Please design a stand for three antennas over the guard at the boat's stern: a satellite antenna 168 mm wide in the middle and a slim whip on each side, 1.1 kg together. All have M12 studs, 14 mm long. The whips should be at least 150 mm from the middle.

Datum is the centreline, at the top of the two guard panels. Each panel offers a level aluminium flange, 3 mm thick, from 305 to 341 mm out. The antenna seats should be at least 300 mm up, to look over a guard tube whose top is at 249 mm. Another tube crosses 70 mm ahead of the antenna line. Sheaves and their plates fill the middle up to 155 mm.

The satellite antenna gives heading, together with one at the bow 5.1 m ahead, so it mustn't sway. Allow 2 g, spray and sun. One per boat, twelve a year.

One folded strip makes two legs and a level top, with no joint to work loose. It is 5052-H32, which folds well, 6.35 mm thick and 90 mm wide. That width stays 25 mm clear of the tube ahead.

The top surface stands 338 mm above the panels, 89 mm over the higher guard tube. The legs lean outward so that they land on the flanges while the top stays about 500 mm long. Two 77° bends with a 10 mm inside radius do it.

Three M12 holes sit at 0 and ±184 mm, which leaves 100 mm between the satellite antenna's rim and each whip's axis. The 14 mm studs are long enough to pass through the strip with room for a thin nut below. The holes are 13 mm wide, because 12.0 mm would leave an M12 stud no clearance once they are painted.

With both feet welded and held rigid, the legs resist sideways sway with about 65 N/mm. At 2 g the antennas push with 22 N and the strip's own upper part, 1.2 kg, with 24 N, so they move 0.7 mm. The panels' 3 mm flanges give a little more: feet quite free to turn would leave 21 N/mm, and under 2.5 mm of sway. Over the 5.1 m to the bow antenna, even that turns the heading by only 0.03°. The arch is painted after welding.

CAD program (build123d, mm):

```python
"""Antenna arch. x runs aft from the antenna line, y to starboard and z up; the panels' top, which is the brief's datum, lies at z = 2080."""

import math
from build123d import *

STOUT = 6.35
FRAME_Y = 305
PANEL_Z = (1755, 2080)
ARCH_TOP = 2418
CUT = Mode.SUBTRACT


def tan(degrees):
    return math.tan(math.radians(degrees))


def centre_line(corners, radius):
    """Straights through the corners, joined by arcs of one radius, or of one each."""
    corners = [Vector(p) for p in corners]
    at, edges = corners[0], []
    for a, b, c, r in zip(corners, corners[1:], corners[2:], radius if isinstance(radius, list) else [radius] * len(corners)):
        into, out = (b - a).normalized(), (c - b).normalized()
        tangent = r * tan(into.get_angle(out) / 2)
        edges += [Edge.make_line(at, b - into * tangent), Edge.make_tangent_arc(b - into * tangent, into, b + out * tangent)]
        at = b + out * tangent
    return Wire([*edges, Edge.make_line(at, corners[-1])])


def folded_section(corners, thickness, radius=None):
    """Sheet bent along a line through the middle of its thickness."""
    trace(centre_line(corners, (radius or 1.5 * thickness) + thickness / 2).edges(), line_width=thickness)


def standing(corners, thickness):
    """Lifts the ends of a folded section's centre line so that its leaning legs stand on their edges."""
    corners = [Vector(p) for p in corners]
    for end, near in ((0, 1), (-1, -2)):
        way = (corners[near] - corners[end]).normalized()
        corners[end] += way * (thickness / 2 * abs(way.X / way.Y))
    return corners


ARCH_AERIALS = (-184, 0, 184)

top = ARCH_TOP - STOUT / 2
with BuildPart() as arch:
    with BuildSketch(Plane.YZ):
        folded_section(standing([(-FRAME_Y - 22, PANEL_Z[1]), (-250, top), (250, top), (FRAME_Y + 22, PANEL_Z[1])], STOUT), STOUT, 10)
    extrude(amount=45, both=True)
    with Locations(*[(0, y, top) for y in ARCH_AERIALS]):
        Cylinder(6.5, 20, mode=CUT)  # clears an M12 stud when painted

result = arch.part
```
